Operators must see into a guarded packaging machine without reaching in. This is the clear sheet for one bay of the guard.

- Posts: 50 mm wide steel tube, 990 mm between centres, 2 mm wall. The next bay's sheet shares each post, so only half its width is free.
- Top: a header whose upper edge is 2,010 mm above the floor; cable troughs stand on it.
- Bottom: a bar from 175 to 215 mm above the floor. No gap over 180 mm may remain under the guard.
- Posts, header and bar are flush on the outside.
- Must not shatter if a 1.4 kg pack hits it at 1.5 m/s.
- One person should be able to lift it; it comes off only with a tool.
- 180 a year.

Polycarbonate, 5 mm thick, is clear and does not shatter under such a blow. The sheet is routed to outline, holes included, in one setting.

It measures 984 x 1,825 mm. That leaves 6 mm between neighbouring sheets on a shared post. Hung with its lower edge at 178 mm, it overlaps the bottom bar and ends 7 mm under the header's top. At 1.8 m² x 5 mm x 1.2 g/cm³ it weighs about 11 kg.

Three holes on each side, 700 mm apart, take 4.8 mm tapping screws into the posts. They lie 12 mm from the edge, over the post's half width. At 5.5 mm they leave 0.7 mm of play, which covers the difference in expansion between plastic and steel for about 8 K; beyond that the sheet bows. The corners have a 5 mm radius.

Without these six holes the sheet could not be screwed to the posts. They go right through, 222, 922 and 1,622 mm above the lower edge.

The part in build123d (millimetres):

```python
"""Wide pane. Its height lies along x, upward, and its width along y; the origin is the middle of its inner face, 1090.5 above the floor."""

import math
from collections import defaultdict, namedtuple
from build123d import *

LOW = (Align.CENTER, Align.CENTER, Align.MIN)
Stock = namedtuple("Stock", "w h wall", defaults=(0, 0))
SLOT_W = 9
GUARD_Z1 = 1960
POST = Stock(50, 50, 2)
BAYS = {990: "Wide", 890: "Medium", 690: "Narrow", 440: "Short"}  # by the posts' pitch
GUARD_TOP = GUARD_Z1 + POST.h
GUARD_SILL_Z = 195
PANE_T = 5
PANE_GAP = 3
PANE_Z = (GUARD_TOP + GUARD_SILL_Z) / 2 - 12  # the pane's middle above the floor
PANE_SCREW, PANE_SCREW_ZS = 15, (400, 1100, 1800)  # screws from a post's middle, and above the floor
PANE_HOLE = 5.5  # for tapping screws of 4.8
Drilling = namedtuple("Drilling", "at way d depth pitch")


def corners(x0, y0, x1, y1):
    return [(x0, y0), (x1, y0), (x1, y1), (x0, y1)]


def centred(w, h):
    return corners(-w / 2, -h / 2, w / 2, h / 2)


def anticlockwise(points):
    area = sum(a[0] * b[1] - a[1] * b[0] for a, b in zip(points, [*points[1:], points[0]]))
    return list(points) if area > 0 else list(reversed(points))


def outline(points, radius=0, windows=(), slots=(), slot_w=SLOT_W, on=Plane.XY):
    """A plate's outline with rounded corners; windows from corner to corner, slots from centre to centre."""
    with BuildSketch(on) as sketch:
        Polygon(*anticlockwise(points), align=None)
        if radius:
            fillet(sketch.vertices(), radius)
        for x0, y0, x1, y1 in windows:
            with Locations(((x0 + x1) / 2, (y0 + y1) / 2)):
                RectangleRounded(abs(x1 - x0), abs(y1 - y0), min(30, abs(x1 - x0) / 4, abs(y1 - y0) / 4), mode=Mode.SUBTRACT)
        for x0, y0, x1, y1 in slots:
            with Locations(((x0 + x1) / 2, (y0 + y1) / 2)):
                SlotCenterToCenter(math.hypot(x1 - x0, y1 - y0), slot_w, math.degrees(math.atan2(y1 - y0, x1 - x0)), mode=Mode.SUBTRACT)
    return sketch.sketch


def holes(piece):
    """Cuts the holes that HOLES lists for the piece."""
    for size in sorted({hole[2:] for hole in HOLES[piece]}):
        d, depth, pitch = size
        with Locations(*[Plane(hole.at, z_dir=hole.way).location for hole in HOLES[piece] if hole[2:] == size]):
            Cylinder(d / 2, depth, align=LOW, mode=Mode.SUBTRACT)
            if pitch:
                Cylinder((d - pitch) / 2, depth + 2 * pitch, align=LOW, mode=Mode.SUBTRACT)


HOLES = defaultdict(list)
pitch = 990

# Three screw holes along each side, right through
for side in (-1, 1):
    for z in PANE_SCREW_ZS:
        HOLES[f"{BAYS[pitch]} pane"].append(Drilling((z - PANE_Z, side * (pitch / 2 - PANE_SCREW), PANE_T), (0, 0, -1), PANE_HOLE, PANE_T, 0))

with BuildPart() as piece:
    extrude(outline(centred(GUARD_TOP - GUARD_SILL_Z + 10, pitch - 2 * PANE_GAP), 5), PANE_T)
    holes(f"{BAYS[pitch]} pane")

result = piece.part
```
